As a robot finger curls at its knuckle, this link makes the outer segment curl too.

With the finger straight, measured from the knuckle axis (y toward the palm, z toward the tip, mm):

- one end turns with a 2 mm pin at 7.6, -2.9, in a fork 2.4 wide
- the other end turns with a 2 mm pin at -2.9, 26.9, in a fork 2.8 wide
- both pins turn in the forks, so they must be fast in the link
- a tension spring of 0.3 wire hooks on at -4.15, 21.5 and pulls toward the knuckle with up to 1.2 N; its coils are 3.7 across and begin 1.7 from there, and it swings 12° toward the link as the finger closes
- with the finger closed, the middle joint's 3 mm barrel crosses the link's palm side, its axis 3.4 from the line between the pins and 25 along it from the first pin

A push on the fingertip compresses the link with up to 750 N. Wear at the ends must not add play. The joints are open, in a dry room. 4,000 a year.

Compression of 750 N over 31.6 mm is the case to meet, so the metal runs straight from pin to pin, with no crank in its line. I use hard stainless 301, 2 mm thick, which leaves 0.2 mm a side in the narrower fork. A shallow hollow on the palm side clears the middle joint's barrel by about 0.5 mm. The narrowest part, between this hollow and the spring's notch, is about 2.56 mm wide: 750 / (2.56 × 2) = 146 MPa. Its middle lies 0.19 mm off the line between the pins, which adds 750 × 0.19 / (2 × 2.56² / 6) = 65 MPa of bending. That makes about 210 MPa, far below the yield of hard 301. As a pinned strut, were it so narrow all along, it would buckle sideways only near 3,200 N (π² × 190,000 × 1.71 / 31.6²).

The outline is flat, so a laser cuts it. Both eyes are then drilled and reamed to 1.98 mm in a jig, which fixes their distance and grips the 2 mm pins. Each eye has a radius of 2.2 mm.

A small tab at the side carries a 0.8 mm hole for the spring's hook. It lies off the line of force. The notch beside it gives the last coil room through the whole stroke: its corner is at -1.75, 20.4, and the coil clears the link's edge by about 0.2 mm when the finger is closed. A shallower notch with its corner at -2.2, 19.9 would leave 3.1 mm of width and do for the straight finger, but in the closed one the coil would run about 0.3 mm into the edge and chafe.

CAD program (build123d, mm):

```python
"""Coupling link."""

import math
from collections import namedtuple
from build123d import *

Eye = namedtuple("Eye", "a b r")
PIN_D = 2
PRESS = 0.02  # by which a dowel's seat is reamed under size
LEAD_IN = 0.2  # at the mouths of small seats
MIDDLE_JOINT = (1.5, 32.9)
ANCHOR_PIN = (7.6, -2.9)
LUG_PIN = (-4.4, -6)  # from the middle joint
SPRING_EYE = (-4.15, 21.5)  # on the coupling link, finger straight
HOOK_HOLE = 0.8
LINK_T, LINK_EYE = 2, 2.2


def outline(corners, inset=0.0):
    """The face within corners and eyes, moved in by inset."""
    if sum(p[0] * q[1] - p[1] * q[0] for p, q in zip(corners, corners[1:] + corners[:1])) < 0:
        corners = corners[::-1]
    sides, edges, ends = [], [], []
    for p, q in zip(corners, corners[1:] + corners[:1]):
        r0, r1 = (c.r if isinstance(c, Eye) else 0 for c in (p, q))
        a, b = Vector(*p[:2]), Vector(*q[:2])
        way = (b - a).normalized().rotate(Axis.Z, -math.degrees(math.asin((r1 - r0) / (b - a).length)))
        out = Vector(way.Y, -way.X)
        sides.append((a + out * (r0 - inset), way, b + out * (r1 - inset)))
    for c, (_, before, a), (b, after, _) in zip(corners, sides[-1:] + sides, sides):
        if not isinstance(c, Eye):
            turn = math.atan2(before.cross(after).Z, before.dot(after))
            tip = a + before * (-inset * math.tan(turn / 2))
            run = (c[2] - math.copysign(1, turn) * inset) * abs(math.tan(turn / 2)) if len(c) > 2 else 0
            a, b = tip - before * run, tip + after * run
        ends.append((a, b))
        edges.append([Edge.make_tangent_arc(a, before, b)] if (b - a).length > 1e-6 else [])
    lines = [Edge.make_line(p[1], q[0]) for p, q in zip(ends, ends[1:] + ends[:1])]
    return Face(Wire([e for arc, line in zip(edges, lines) for e in (*arc, line)]))


PLANES = {"x": (Plane.YZ, Vector(1, 0, 0)), "y": (Plane.XZ, Vector(0, 1, 0)), "z": (Plane.XY, Vector(0, 0, 1))}


def sketch(axis, at, corners, inset=0.0):
    """An outline across that axis: (y, z) across x, (x, z) across y, (x, y) across z."""
    plane, way = PLANES[axis]
    return Pos(way * at) * (plane * outline(corners, inset))


def drilled(at, along, d, depth, **more):
    return {"at": [round(v, 3) for v in at], "along": [round(v, 5) for v in along], "d": round(d, 2), "depth": round(depth, 2), **more}


def reamed(at, along, d, depth, lead=0.0):
    return drilled(at, along, round(d - 0.1, 1), depth, ream=round(d, 2), **({"countersink": round(d + 2 * lead, 2)} if lead else {}))


def from_both_sides(half, at, d, lead=LEAD_IN):
    """A hole along X that is reamed in line, with a lead-in at each mouth."""
    return [reamed((half, *at), (-1, 0, 0), d, 2 * half + 0.8, lead), drilled((-half, *at), (1, 0, 0), round(d - 0.1, 1), 2 * lead, countersink=round(d + 2 * lead, 2))]


def bores(holes):
    """What the drills, reamers, taps and countersinks take away."""
    cuts = []
    for h in holes:
        r, depth = h.get("ream", h["d"]) / 2, h["depth"]
        wide = h.get("tap", 2 * r) / 2
        mouth = max(h.get("countersink", 0) / 2, wide)
        half = [(0, -0.4), (mouth, -0.4), *([(mouth, 0), (wide, mouth - wide)] if mouth > wide else []),
                *([(wide, h["tap_depth"]), (r, h["tap_depth"])] if "tap" in h else []), (r, depth), (0, depth + (0 if h.get("angle") == 180 else 0.6 * r))]
        cuts.append(Plane(h["at"], z_dir=h["along"]) * Solid.revolve(sketch("y", 0, half), 360, Axis.Z))
    return cuts


def plus(p, q):
    return (p[0] + q[0], p[1] + q[1])


def link_holes(holes, thickness):
    """Reamed eyes with a lead-in at each mouth, and the drilled hole for a spring's hook."""
    return [h for at, d in holes for h in (from_both_sides(thickness / 2, at, d, thickness / 10) if d > 1.5 else [drilled((thickness / 2, *at), (-1, 0, 0), d, thickness + 1)])]


def flat_link(corners, holes, thickness):
    with BuildPart() as link:
        extrude(sketch("x", 0, corners), thickness / 2, both=True)
        add(bores(link_holes(holes, thickness)), mode=Mode.SUBTRACT)
    return link.part


COUPLING_LINK = ([Eye(*ANCHOR_PIN, LINK_EYE), (0.65, 21.2, 8), Eye(*plus(MIDDLE_JOINT, LUG_PIN), LINK_EYE), Eye(*SPRING_EYE, 1.2), (-1.75, 20.4, 0.6)],
                 [(ANCHOR_PIN, PIN_D - PRESS), (plus(MIDDLE_JOINT, LUG_PIN), PIN_D - PRESS), (SPRING_EYE, HOOK_HOLE)], LINK_T)  # straight from pin to pin; the notch clears the spring's last coil when the finger is closed

result = flat_link(*COUPLING_LINK)
```
